We need the shell of an oil-filled housing for an underwater pump drive. Two square end plates close it.

1. Each plate has a round recess 240.3 mm across and 3 mm deep that locates the shell. The recess floors are 292 mm apart.
2. Each recess floor has an O-ring groove from 228 to 236 mm diameter, with a 3 mm cord. The shell's ends must press on these rings.
3. Four 10 mm tie rods pull the plates together. They stand at 102 mm each way from the axis.
4. The inside must stay clear to 212 mm diameter for the motor and its wiring.
5. The oil is kept 0.3 bar above the surrounding sea, 0.4 bar at most. It is filled in under vacuum, so the shell must also bear 1 bar from outside.
6. Salt water outside, oil inside.
7. Eight a year.

The pressure hardly matters here: 0.04 N/mm² on a radius of 112 mm and an 8 mm wall gives 0.6 N/mm². The vacuum at filling presses harder, with 0.1 N/mm² from outside, but that gives only 1.5 N/mm², and even an endless tube of this section would not buckle below 6 N/mm². The seals decide the wall instead.

The outside is 240 mm, which leaves 0.3 mm of play in the recesses. With 8 mm of wall the end face runs from 224 to 240 mm and covers the O-ring groove with at least 1.3 mm to spare on each side, after the chamfers. A 6 mm wall would end exactly at the groove's inner edge and leave the ring without a land.

Both ends are turned, so they are flat and parallel over the 292 mm length and the tie rods load the rings evenly. Small chamfers of 0.5 mm outside and 0.3 mm inside ease assembly. The material is 6061-T6, anodised all over against the sea and then powder coated on the outside alone. The end faces and the last 4 mm of the outside are masked from the powder, and the plates' recesses must be free of it too: 0.08 mm of it on shell and recess would take 0.32 mm, more than the play, and would lie under the rings. No holes are made in the shell.

The model, in build123d:

```python
"""Oil can."""

from build123d import *

PLATE_T = 16
UNIT_L = 318
CAN_D = 240
CAN_WALL = 8
CAN_SEAT = 3
CAN_L = UNIT_L - 2 * (PLATE_T - CAN_SEAT)
CAN = [(CAN_D - 2 * CAN_WALL, 0, 0.3), (CAN_D, 0, 0.5), (CAN_D, CAN_L, 0.5), (CAN_D - 2 * CAN_WALL, CAN_L, 0.3)]


def chamfered(section):
    """The (radius, z) points of a half section, with its chamfers."""
    points, out = [Vector(p[0] / 2, p[1]) for p in section], []
    for k, p in enumerate(points):
        near = (points[k - 1], points[(k + 1) % len(points)])
        out += [p + (q - p).normalized() * section[k][2] for q in near] if len(section[k]) == 3 else [p]
    return [(round(p.X, 4), round(p.Y, 4)) for p in out]


def half(section):
    with BuildSketch(Plane.XZ) as flat:
        Polygon(*chamfered(section), align=None)
    return flat.sketch


section = CAN

with BuildPart() as piece:
    revolve(half(section), Axis.Z)

result = piece.part
```
